This part is the base and the moving mechanism of a nanopositioning stage: it carries a platform with 10 N on it and drives it ±0.15 mm along y, without rubbing, and it must survive a knock along y. Measured from the centre of its mounting face, with z up, it takes four M3 cap screws on a 40 mm square, a 13 × 11 mm platform pad at z = 9.2 with four M2 screws on 8.8 × 6.4 mm, a sensor plate with its face at y = −13.1, and an M5 × 0.5 cable bushing in the front wall at x = −5.5, z = 5. The platform straddles two stops on the frame with notches 8.56 mm wide along y and roofed at z = 13.25, and carries a sensor target 0.4 mm behind the sensor plate's face. An M9 × 0.75 plug in the back wall backs each spring, a 0.3 mm border sheet of 38.5 × 34 mm lies round the platform, four M2 screws on 42 × 24 mm hold a bottom cover, and an M2 screw at x = 6.1, y = −19.2 holds the earth tag. Two piezo stacks, 5 × 5 × 30 mm with 35 µm of stroke, lie at x = ±14.4, z = 5.7 with their heads at y = 8.3; each hangs in a yoke from y = 4.4, needs 250 to 350 N of squeeze, and gets it from a 40 N spring at x = ±6.5, and 600 bodies are needed a year.

The stack's 35 µm must become 300 µm with no sliding joint, so frame, guide, levers and hinges are one piece of aluminium 7075-T6. It is milled from four sides, then wire-cut right through.

Each lever has arms of 15.35 and 1.3 mm, a ratio of 11.8, which leaves room for losses in the hinges. The spring sits 9.2 mm from the pivot and squeezes the stack with 40 × 9.2 / 1.3 = 283 N.

Four leaves, 0.13 mm thick, 8.8 mm long and 10 mm deep, guide the carriage. At 0.15 mm they bend to 3 × 71,700 × 0.13 × 0.15 / 8.8² = 54 MPa. Each folds into a 0.3 mm leg that takes up its shortening.

Two lugs, 8 mm wide and reaching up to z = 13.2, are left standing to stop the platform in a knock. Pockets from below take stacks, sensor and wiring, with 1.3 mm corners for the cutter.

CAD program (FreeCAD, mm):

```python
"""Body. Frame, guide leaves, carriage, levers, links and stack seats in one piece."""

import math
import FreeCAD as App
import Part
from FreeCAD import Vector

SIDE = 50
FRAME_H = 14.5
EDGE = 0.25
MOUNT_PITCH, MOUNT_D = 40, 3.2  # ISO 273 fine holes for M3
CBORE_D, CBORE_H, MOUTH = 6, 3.2, 0.2  # for ISO 4762 M3 heads
BORDER_W, BORDER_L, BORDER_R = 38.5, 34, 2.5
SHEET, SHEET_PLAY = 0.3, 0.1  # the border; play round border and cover
COVER_W, COVER_L, WING_L, COVER_R = 35.8, 48.2, 33, 1.4  # a cross between the four mounting pads
COVER_Z = 0.7
COVER_PITCH = (42, 24)
COVER_HOLE = 3.7
LOW_Z, DECK_Z = 1, 11  # underside and top of the flexures
BAY_X, BAY_Y, BAY_Z, DECK_X = 8.8, -20.5, 8.7, 17.5  # wiring bay; side of the platform's well
CORNER, CLEAR, PLAY = 1.3, 0.3, 0.2  # milled corners; room round what moves, and round what hardly does
LUG_X = 8.5
LUG_W = 8
LUG_Z = 13.2
CHANNEL_Y, CHANNEL_Z = -19, 2.3  # way of the drive wires
NICHE_Y, NICHE_Z, NICHE_W, NICHE_L = -14.5, 7, 9, 3  # room for their joints on each side of a stack
EARTH_AT, EARTH_ROOM = (6.1, -19.2), 5.4
PAD_W = 13
PAD_L = 11
PAD_Z = 9.2
FIX_PITCH, FIX_D, FIX_CBORE, FIX_Z = (8.8, 6.4), 2.2, 4.2, 4.3  # screws up through the carriage
FIX_THREAD, FIX_DEPTH, FIX_CORE, FIX_DRILLED = 2, 3.6, 1.6, 4.2  # blind M2
LEAF_Y, LEAF_T, ROOT_R, SLOT = 7, 0.13, 0.2, 0.5
NECK_X, CARRIAGE_X, LEG_X, LEG_T, SHOULDER_Y = 0.6, 7.4, 9.4, 0.3, 4.4
STACK_W, STACK_L, STACK_X, FOOT_Y = 5, 30, 14.4, -21.7
STACK_Z = 5.7  # a little under the hinges' middle, which cancels the platform's pitch
SEAT_H, SEAT_RIM, SEAT_NECK, SEAT_R = 1.2, 0.2, 0.56, 0.9
ARM, INPUT_L, INPUT_T, PIVOT_L, PIVOT_T = 1.3, 4.5, 0.43, 3.3, 0.28
HINGE_END, HINGE_R, WAIST_R = 0.48, 0.38, 12  # the hinges thicken toward their roots
LEVER_FRONT, LEVER_BACK, BACK_Y = 8, 15.9, 16.3
LINK_X, LINK_Y, LINK_T = 0.35, 14.2, 0.2
YOKE_W = 5.8
YOKE_H = 7.3
YOKE_BASE = 2
YOKE_HEAD_W = 8.3
YOKE_HEAD_L = 2.5
SHIM_T = 0.8
SPRING_L = 9
SPRING_X, SPRING_Y, SPRING_SEAT_D, SPRING_SEAT_L = 6.5, 13, 7.2, 0.8
PLUG_THREAD, PLUG_PITCH, PLUG_TAPPED = 9, 0.75, 4  # ISO 261 M9 x 0.75, in the back wall
GAP = 0.4
GUARD_H = 8
GUARD_T = 3.5
GUARD_PITCH = 11
GUARD_THREAD, GUARD_DEPTH, GUARD_CORE, GUARD_DRILLED = 1.6, 3.05, 1.25, 3.6  # blind M1.6
TARGET_T = 0.5
TARGET_Y = -12
CABLE_X = -5.5
CABLE_Z = 5
BUSH_THREAD = 5
BUSH_PITCH = 0.5
GLAND_TAPPED, GLAND_DRILLED, GLAND_HOLE, CONE_D, CONE_ANGLE = 3.1, 3.85, 3.5, 4, 60  # the bushing's hole ends in a cone
DRIVE_Z = (LOW_Z + DECK_Z) / 2
GUARD_Z, ROOF_Z = DRIVE_Z + GUARD_H / 2, STACK_Z + YOKE_H / 2 + PLAY / 2
PROBE_Y, RIB_Y = TARGET_Y - PLAY - TARGET_T - GAP, TARGET_Y + GUARD_T
SEAT_Y = FOOT_Y + STACK_L
HEAD_Y = SHOULDER_Y + SHIM_T
YOKE_END = HEAD_Y + YOKE_HEAD_L
PIVOT_X, NECK_Y = STACK_X + ARM, SEAT_Y + SEAT_H
HINGE_Y = NECK_Y + INPUT_L
ROOM_IN, ROOM_OUT, HEAD_OUT = STACK_X - YOKE_W / 2 - PLAY, STACK_X + YOKE_W / 2 + PLAY, STACK_X + YOKE_HEAD_W / 2 + PLAY
LEAF_IN, LEAF_OUT, LEG_OUT = LEAF_Y - LEAF_T / 2, LEAF_Y + LEAF_T / 2, LEG_X + LEG_T
LINK_IN, LINK_OUT = LINK_X - LINK_T / 2, LINK_X + LINK_T / 2
SPRING_END, PLUG_CORE, GLAND_CORE = SPRING_Y + SPRING_L, PLUG_THREAD - PLUG_PITCH, BUSH_THREAD - BUSH_PITCH
PLUG_L = SIDE / 2 - SPRING_END
CONE_TAPER = 2 * math.tan(math.radians(CONE_ANGLE / 2))


def rectangle(x0, x1, y0, y1, r):
    """An outline is a list of corners (x, y, radius)."""
    return [(x0, y0, r), (x1, y0, r), (x1, y1, r), (x0, y1, r)]


def centred(w, l, r):
    return rectangle(-w / 2, w / 2, -l / 2, l / 2, r)


def mirrored(corners):
    return [(-x, y, r) for x, y, r in reversed(corners)]


def pair(corners):
    return [corners, mirrored(corners)]


def whole(half):
    return half + mirrored(half)


def cover_outline(play):
    x, y, wing_x, wing_y = (size / 2 + play for size in (COVER_W, COVER_L, COVER_L, WING_L))
    back = [(wing_x, wing_y, COVER_R + play), (x, wing_y, COVER_R - play), (x, y, COVER_R + play)]
    return whole([(u, -v, r) for u, v, r in reversed(back)] + back)


MOUNT_HOLES, FIX_HOLES, COVER_HOLES = (
    [c[:2] for c in centred(w, l, 0)] for w, l in ((MOUNT_PITCH, MOUNT_PITCH), FIX_PITCH, COVER_PITCH))
PROBE_HOLES, TARGET_HOLES = ([(-GUARD_PITCH / 2, y), (GUARD_PITCH / 2, y)] for y in (PROBE_Y - GUARD_T / 2, TARGET_Y + GUARD_T / 2))
BORDER_RECESS = centred(BORDER_W + 2 * SHEET_PLAY, BORDER_L + 2 * SHEET_PLAY, BORDER_R + SHEET_PLAY)
COVER_RECESS = cover_outline(SHEET_PLAY)
WELL = rectangle(-DECK_X, DECK_X, PROBE_Y, BACK_Y, CORNER)
DECK = whole([WELL[1], *rectangle(DECK_X, LUG_X, -LUG_W / 2, LUG_W / 2, CORNER), WELL[2]])
PAD_SEAT = centred(PAD_W, PAD_L, CORNER)
UNDERSIDE = rectangle(-ROOM_OUT, ROOM_OUT, PROBE_Y, BACK_Y, CORNER)
BAY = rectangle(-BAY_X, BAY_X, BAY_Y, RIB_Y, CORNER)
EARTH_BAY = rectangle(EARTH_AT[0] - EARTH_ROOM / 2, BAY_X, EARTH_AT[1] - EARTH_ROOM / 2, EARTH_AT[1] + EARTH_ROOM / 2, CORNER)
PROBE_SEAT = rectangle(-BAY_X, BAY_X, PROBE_Y - GUARD_T, RIB_Y, CORNER)  # its front wall is the probe's shoulder
STACK_POCKET = rectangle(ROOM_IN, ROOM_OUT, FOOT_Y - YOKE_BASE - PLAY, YOKE_END, CORNER)
NICHE = rectangle(STACK_X - NICHE_W / 2, STACK_X + NICHE_W / 2, NICHE_Y - NICHE_L / 2, NICHE_Y + NICHE_L / 2, CORNER)
CHANNEL = rectangle(-STACK_X, STACK_X, CHANNEL_Y, NICHE_Y + NICHE_L / 2, CORNER)
FRONT_CUT = whole([
    (BAY_X, PROBE_Y, ROOT_R), (BAY_X, -LEAF_OUT - SLOT, 0), (LEG_OUT + SLOT, -LEAF_OUT - SLOT, SLOT),  # room for the target
    (LEG_OUT + SLOT, -SHOULDER_Y, ROOT_R), (LEG_OUT, -SHOULDER_Y, ROOT_R), (LEG_OUT, -LEAF_OUT, 0),  # front leg and leaf
])
SIDE_CUT = [
    (NECK_X, -LEAF_IN, ROOT_R), (LEG_X, -LEAF_IN, ROOT_R),  # front leaf
    *rectangle(LEG_X, CARRIAGE_X + SLOT, -SHOULDER_Y, SHOULDER_Y, ROOT_R),  # the inner wall, between the legs
    (LEG_X, LEAF_IN, ROOT_R), (NECK_X, LEAF_IN, ROOT_R),  # rear leaf
    (NECK_X, LEAF_IN - SLOT, ROOT_R), (CARRIAGE_X, LEAF_IN - SLOT, CORNER),  # carriage
    (CARRIAGE_X, SLOT - LEAF_IN, CORNER), (NECK_X, SLOT - LEAF_IN, ROOT_R),
]
LEVER_CUT = [
    (LINK_OUT, LEAF_OUT, ROOT_R), (LEG_OUT, LEAF_OUT, 0),  # rear leaf
    *rectangle(LEG_OUT, HEAD_OUT, SHOULDER_Y, YOKE_END + PLAY, ROOT_R)[:3],  # shoulders, and room for the yoke's head
    (ROOM_OUT - CLEAR, YOKE_END + PLAY, 0), (ROOM_OUT - CLEAR, SEAT_Y + 2 * SEAT_RIM, ROOT_R),  # the pivot's bracket
    (PIVOT_X - HINGE_END / 2, NECK_Y + SEAT_RIM, SEAT_R), (PIVOT_X - HINGE_END / 2, HINGE_Y - PIVOT_L, 0),
    (PIVOT_X - PIVOT_T / 2, HINGE_Y - PIVOT_L / 2, WAIST_R), (PIVOT_X - HINGE_END / 2, HINGE_Y, HINGE_R),  # pivot hinge
    (STACK_X + HINGE_END / 2, HINGE_Y, HINGE_R), (STACK_X + INPUT_T / 2, HINGE_Y - INPUT_L / 2, WAIST_R),  # input hinge
    (STACK_X + SEAT_NECK / 2, NECK_Y, SEAT_R), (STACK_X + STACK_W / 2, SEAT_Y + SEAT_RIM, 0),  # stack seat
    (STACK_X + STACK_W / 2, SEAT_Y, 0), (STACK_X - STACK_W / 2, SEAT_Y, 0),
    (STACK_X - STACK_W / 2, SEAT_Y + SEAT_RIM, 0), (STACK_X - SEAT_NECK / 2, NECK_Y, SEAT_R),
    (STACK_X - INPUT_T / 2, HINGE_Y - INPUT_L / 2, WAIST_R), (STACK_X - HINGE_END / 2, HINGE_Y, HINGE_R),  # input hinge
    (STACK_X - HINGE_END / 2 - 2 * HINGE_R, HINGE_Y, HINGE_R), (STACK_X - ARM, NECK_Y + SLOT, SEAT_R),
    (LEG_OUT, LEVER_FRONT, 0), (LINK_OUT + SLOT, LEVER_FRONT, 0),  # lever
    (LINK_OUT + SLOT, LINK_Y, ROOT_R), (LINK_OUT, LINK_Y, ROOT_R),  # output link
]
BACK_CUT = whole([
    (LINK_IN, LEAF_OUT, ROOT_R), (LINK_IN, LINK_Y + SLOT, 0),  # output link
    (LINK_IN + CORNER, LEVER_BACK, 0), (PIVOT_X + HINGE_END / 2, LEVER_BACK, 0),  # lever
    (PIVOT_X + HINGE_END / 2, HINGE_Y, 0), (PIVOT_X + PIVOT_T / 2, HINGE_Y - PIVOT_L / 2, WAIST_R),  # pivot hinge
    *rectangle(PIVOT_X + HINGE_END / 2, PIVOT_X + ARM - HINGE_END / 2, HINGE_Y - PIVOT_L, BACK_Y, HINGE_R)[:3],
])
WIRE_CUTS = [BACK_CUT, *pair(LEVER_CUT), *pair(SIDE_CUT), FRONT_CUT]


def prism(corners, z0, z1):
    points = [Vector(x, y, z0) for x, y, _ in corners]
    ends = []  # where each corner's rounding begins and ends
    arcs = []
    for i, (point, (_, _, r)) in enumerate(zip(points, corners)):
        if not r:
            ends.append((point, point))
            arcs.append(None)
            continue
        before = (points[i - 1] - point).normalize()
        after = (points[(i + 1) % len(points)] - point).normalize()
        half = before.getAngle(after) / 2
        reach = r / math.tan(half)
        start, end = point + before * reach, point + after * reach
        middle = point + (before + after).normalize() * (r / math.sin(half) - r)
        ends.append((start, end))
        arcs.append(Part.Arc(start, middle, end).toShape())
    edges = []
    for i, arc in enumerate(arcs):
        edges.append(Part.LineSegment(ends[i - 1][1], ends[i][0]).toShape())
        if arc:
            edges.append(arc)
    return Part.Face(Part.Wire(edges)).extrude(Vector(0, 0, z1 - z0))


def turned(steps):
    """A round shape about z from its corners (diameter, z)."""
    points = [Vector(d / 2, 0, z) for d, z in steps]
    profile = Part.Face(Part.makePolygon(points + points[:1]))
    return profile.revolve(Vector(0, 0, 0), Vector(0, 0, 1), 360)


def blind_thread(thread, depth, core, drilled):
    return turned([(0, 0), (thread, 0), (thread, depth), (core, depth), (core, drilled), (0, drilled)])


def along_y(shape):
    return shape.rotated(Vector(0, 0, 0), Vector(1, 0, 0), -90)


def placed(shape, places, z):
    return [shape.translated(Vector(x, y, z)) for x, y in places]


CBORE_FLOOR = FRAME_H - CBORE_H
MOUNT_HOLE = turned([(0, 0), (MOUNT_D, 0), (MOUNT_D, CBORE_FLOOR - MOUTH), (MOUNT_D + 2 * MOUTH, CBORE_FLOOR), (CBORE_D, CBORE_FLOOR),
                     (CBORE_D, FRAME_H - MOUTH), (CBORE_D + 2 * MOUTH, FRAME_H), (0, FRAME_H)])
FIX_HOLE = turned([(0, 0), (FIX_CBORE, 0), (FIX_CBORE, FIX_Z), (FIX_D, FIX_Z), (FIX_D, FRAME_H), (0, FRAME_H)])
COVER_SINK = Part.makeCone(COVER_HOLE / 2, 0, COVER_HOLE / 2)  # 90 degrees
BLIND_M2 = blind_thread(FIX_THREAD, FIX_DEPTH, FIX_CORE, FIX_DRILLED)
BLIND_M1_6 = blind_thread(GUARD_THREAD, GUARD_DEPTH, GUARD_CORE, GUARD_DRILLED)
GLAND = turned([(0, 0), (BUSH_THREAD, 0), (BUSH_THREAD, GLAND_TAPPED), (GLAND_CORE, GLAND_TAPPED), (GLAND_CORE, GLAND_DRILLED), (CONE_D, GLAND_DRILLED),
                (GLAND_HOLE, GLAND_DRILLED + (CONE_D - GLAND_HOLE) / CONE_TAPER), (GLAND_HOLE, SIDE / 2 + BAY_Y), (0, SIDE / 2 + BAY_Y)])
SPRING_BORE = turned([(0, 0), (SPRING_SEAT_D, 0), (SPRING_SEAT_D, SPRING_SEAT_L), (PLUG_CORE, SPRING_SEAT_L),
                      *[(d, SPRING_L + PLUG_L - depth) for d, depth in ((PLUG_CORE, PLUG_TAPPED), (PLUG_THREAD, PLUG_TAPPED), (PLUG_THREAD, 0), (0, 0))]])

body = Part.makeBox(SIDE, SIDE, FRAME_H, Vector(-SIDE / 2, -SIDE / 2, 0))
body = body.makeChamfer(EDGE, body.Edges)
cuts = placed(MOUNT_HOLE, MOUNT_HOLES, 0)
# From above: the platform's well, with a stop lug left standing on each side
for outline, floor in ((BORDER_RECESS, FRAME_H - SHEET), (WELL, LUG_Z), (DECK, DECK_Z), (PAD_SEAT, PAD_Z)):
    cuts.append(prism(outline, floor, FRAME_H))
# From below: room for cover, wiring, stacks and probe
for outlines, roof in (([COVER_RECESS], COVER_Z), ([UNDERSIDE], LOW_Z), ([CHANNEL], CHANNEL_Z), (pair(NICHE), NICHE_Z),
                       ([BAY, EARTH_BAY], BAY_Z), (pair(STACK_POCKET), ROOF_Z), ([PROBE_SEAT], GUARD_Z)):
    cuts += [prism(outline, 0, roof) for outline in outlines]
cuts += [prism(outline, 0, FRAME_H) for outline in WIRE_CUTS]
cuts += placed(FIX_HOLE, FIX_HOLES, 0)
cuts += placed(COVER_SINK, COVER_HOLES, COVER_Z)
cuts += placed(BLIND_M2, COVER_HOLES, COVER_Z + SLOT)
cuts += placed(BLIND_M1_6, PROBE_HOLES + TARGET_HOLES if False else PROBE_HOLES, GUARD_Z)
cuts += placed(BLIND_M2, [EARTH_AT], BAY_Z)
cuts += placed(along_y(SPRING_BORE), [(-SPRING_X, SPRING_Y), (SPRING_X, SPRING_Y)], DRIVE_Z)
cuts += placed(along_y(GLAND), [(CABLE_X, -SIDE / 2)], CABLE_Z)
for cut in cuts:
    body = body.cut(cut)

result = body.removeSplitter()
Part.show(result)
```
